- Roof over a belt-driven table axis, which keeps hands and falling screws off the drive. 200 are made each year.
- Datum: middle of the bed, z = 0 on its floor; x runs along the travel, to the rear.
- End plates, 146 mm wide (y = ±73), stand at x = -293 to -283 and 283 to 293. The rear one's top edge is at z = 47, with M4 threads at x = 288, y = ±40. The front one has M3 threads in its outer face at y = ±33, z = 36, and its top is at z = 42.5.
- Nothing can support the cover between them: a carriage passes below it, with bolt heads up to z = 38.8.
- The carriage's uprights pass on both sides, inner faces at y = ±79.5, on wings with their top at z = 36.
- The table's underside is at z = 60; the deck in front lies at z = 23.
- A hand may lean on it with 100 N at midspan.

The span of 566 mm is free, so stiffness decides the section. A flat 2 mm sheet 156 mm wide has I = 156 x 8 / 12 = 104 mm⁴ and would sag 17 mm under 100 N, onto the carriage. Skirts folded down to a depth of 10 mm raise I to about 1,000 mm⁴. The sag is then 100 x 566³ / (48 x 210,000 x 1,000) = 1.8 mm, against 3 mm free below the skirts.

The skirts' lower edges at z = 39 stay 3 mm above the wings, and their faces 1.5 mm from the uprights. The top at z = 49 leaves 11 mm under the table.

S355 sheet, laser-cut and folded, sees about 120 MPa, so even a push twice as hard would not leave it bent. The inner bend radius is 3 mm.

At the front a flap folds down to 0.5 mm above the deck and hides the end plate. Two screws hold it there, and two hold the rear edge. A row of eight 2.5 mm holes crosses the top near the front.

CAD program (CadQuery, mm):

```python
"""Y cover."""

import cadquery as cq

CLEARANCE = {3: 3.4, 4: 4.5, 5: 5.5, 6: 6.6, 8: 9}  # ISO 273 medium
COVER_T, COVER_R = 2, 3  # sheet and inner bend radius: the cover spans the carriage's whole travel
DECK_Z = 175
SEAM = 0.5
COVER_Z = 49

BED_Z = 152
Y_AXIS_HALF = 283  # half the bed's length
Y_AXIS_END = 10  # thickness of the end plates
Y_COVER_W = 156
Y_SKIRT = 10
Y_VENTS, Y_VENT_PITCH, Y_VENT_X = 8, 19, -257  # the outer holes keep two thicknesses from the bends

Y_FLAP_X = -Y_AXIS_HALF - Y_AXIS_END - COVER_T

half, low, start = Y_COVER_W / 2, COVER_Z - Y_SKIRT, Y_FLAP_X + 7
bend = COVER_R + COVER_T  # outer bend radius
under = COVER_Z - COVER_T

# top with a skirt along each side
cover = (
    cq.Workplane("YZ", origin=(start, 0, 0))
    .moveTo(half, low)
    .lineTo(half, COVER_Z - bend)
    .tangentArcPoint((half - bend, COVER_Z), relative=False)
    .lineTo(-half + bend, COVER_Z)
    .tangentArcPoint((-half, COVER_Z - bend), relative=False)
    .lineTo(-half, low)
    .lineTo(-half + COVER_T, low)
    .lineTo(-half + COVER_T, COVER_Z - bend)
    .tangentArcPoint((-half + bend, under), relative=False)
    .lineTo(half - bend, under)
    .tangentArcPoint((half - COVER_T, COVER_Z - bend), relative=False)
    .lineTo(half - COVER_T, low)
    .close()
    .extrude(Y_AXIS_HALF + Y_AXIS_END - start)
)

# flap folded down over the end plate
flap_low = DECK_Z + SEAM - BED_Z
flap = (
    cq.Workplane("XZ")
    .moveTo(start, COVER_Z)
    .lineTo(Y_FLAP_X + bend, COVER_Z)
    .tangentArcPoint((Y_FLAP_X, COVER_Z - bend), relative=False)
    .lineTo(Y_FLAP_X, flap_low)
    .lineTo(Y_FLAP_X + COVER_T, flap_low)
    .lineTo(Y_FLAP_X + COVER_T, COVER_Z - bend)
    .tangentArcPoint((Y_FLAP_X + bend, under), relative=False)
    .lineTo(start, under)
    .close()
    .extrude(half - bend, both=True)
)
cover = cover.union(flap)

# screw holes
flap_holes = (
    cq.Workplane("YZ", origin=(Y_FLAP_X, 0, 0))
    .pushPoints([(-33, 36), (33, 36)])
    .circle(CLEARANCE[3] / 2)
    .extrude(COVER_T)
)
top_holes = (
    cq.Workplane("XY", origin=(Y_AXIS_HALF + Y_AXIS_END / 2, 0, COVER_Z))
    .pushPoints([(0, -40), (0, 40)])
    .circle(CLEARANCE[4] / 2)
    .extrude(-COVER_T)
)

# vents
vents = (
    cq.Workplane("XY", origin=(Y_VENT_X, 0, COVER_Z))
    .rarray(1, Y_VENT_PITCH, 1, Y_VENTS)
    .circle(1.25)
    .extrude(-COVER_T)
)

result = cover.cut(flap_holes).cut(top_holes).cut(vents)
```
